The shaft that carries a micro servo's horn. Measure from its lower end, z 0, in mm.

- Horn: 20-tooth spline, 3.9 outside and 3.2 at the root, hub 2.5 deep, held by an M2 screw. The case ends at z 5.1 with a bore of 4.1; the shaft may rise to z 10.
- Output wheel: 2.5 thick, from z 0. Its hole can take any form that carries the torque. Above it the wheel's hub has a bore of 4.0, up to z 4.3.
- Sensor spindle: hardened, 1.18 diameter, enters 3.05 from below and must turn with the shaft without play. A 1.9 ring round it takes a push on the horn at z 0.
- Torque: 0.059 N m rated, 0.15 N m with the horn jammed.
- 200,000 a year, at low cost.

The horn fixes a 20-tooth spline, and cutting it on each part would add a step. So the shaft starts as free-cutting brass rod already drawn to that section. Turning, drilling and tapping do the rest.

The same teeth drive the wheel. Over the lowest 2.5 mm they are turned down to 3.6 mm, which leaves 0.2 mm of tooth height and a shoulder that sets the wheel's position. The wheel's hole takes the same form, tight by 0.02 mm, so torque passes through 20 flanks and not by friction.

A length of 8.25 mm leaves 3.15 mm above the case for the 2.5 mm hub. The end has a 0.45 mm chamfer to lead the horn on. The M2 thread is 3.4 mm deep with a countersunk mouth. Round it, stall torque gives 150 × 1.6 / 8.7 = 28 MPa in shear. The lower bore is 1.168 mm, a 0.012 mm press on the spindle.

The part in CadQuery (millimetres):

```python
"""Output shaft."""

import math
import cadquery as cq

spline_d, spline_root_d, spline_teeth, spline_land = 3.9, 3.2, 20, 0.08
spline_top, spline_chamfer, spline_seat_d = 23.4, 0.45, 3.6
horn_thread, horn_pitch, horn_sink_d = 2.0, 0.4, 2.3
horn_depth, horn_drill_depth, drill_angle = 3.4, 4.6, 140

centre_pinion_face, output_wheel_face = 2.25, 2.5
shaft_press = 0.012                             # of the lower bore on the spindle
tooth_break = 0.1
centre_z = 12.9
output_z = centre_z + centre_pinion_face
running_play = 0.02

spindle_bush_bore = 1.2
seat_chamfer = 0.3
spindle_d = spindle_bush_bore - running_play
shaft_l = spline_top - output_z


def spline_outline():
    step, land = 360 / spline_teeth, math.degrees(spline_land / spline_d)
    tooth = [(spline_d, -land), (spline_d, land), (spline_root_d, step / 2 - land), (spline_root_d, step / 2 + land)]
    polar = [(d / 2, math.radians(k * step + angle)) for k in range(spline_teeth) for d, angle in tooth]
    return cq.Workplane("XY").polyline([(r * math.cos(a), r * math.sin(a)) for r, a in polar]).close()


def half_section(*points):
    """A section of (diameter, z) points, to be revolved about z."""
    return cq.Workplane("XZ").polyline([(d / 2, z) for d, z in points]).close()


teeth, seat_l = spline_outline(), output_wheel_face
over, tap_drill = spline_d + 2 * tooth_break, horn_thread - horn_pitch
point = tap_drill / 2 / math.tan(math.radians(drill_angle / 2))
turned = half_section(
    (0, 0), (spline_seat_d - 2 * seat_chamfer, 0), (spline_seat_d, seat_chamfer), (spline_seat_d, seat_l), (over, seat_l),   # seat of the wheel
    (over, shaft_l - spline_chamfer - tooth_break), (spline_d - 2 * spline_chamfer, shaft_l),
    (horn_sink_d, shaft_l), (horn_thread, shaft_l - (horn_sink_d - horn_thread) / 2), (horn_thread, shaft_l - horn_depth),
    (tap_drill, shaft_l - horn_depth), (tap_drill, shaft_l - horn_drill_depth), (0, shaft_l - horn_drill_depth - point))
bore = cq.Workplane("XY").circle((spindle_d - shaft_press) / 2).extrude(shaft_l - horn_drill_depth)   # tight on the spindle
shaft = (
    teeth.extrude(shaft_l)
    .intersect(turned.revolve(360, (0, 0, 0), (0, 1, 0)))
    .cut(bore)
)

result = shaft
```
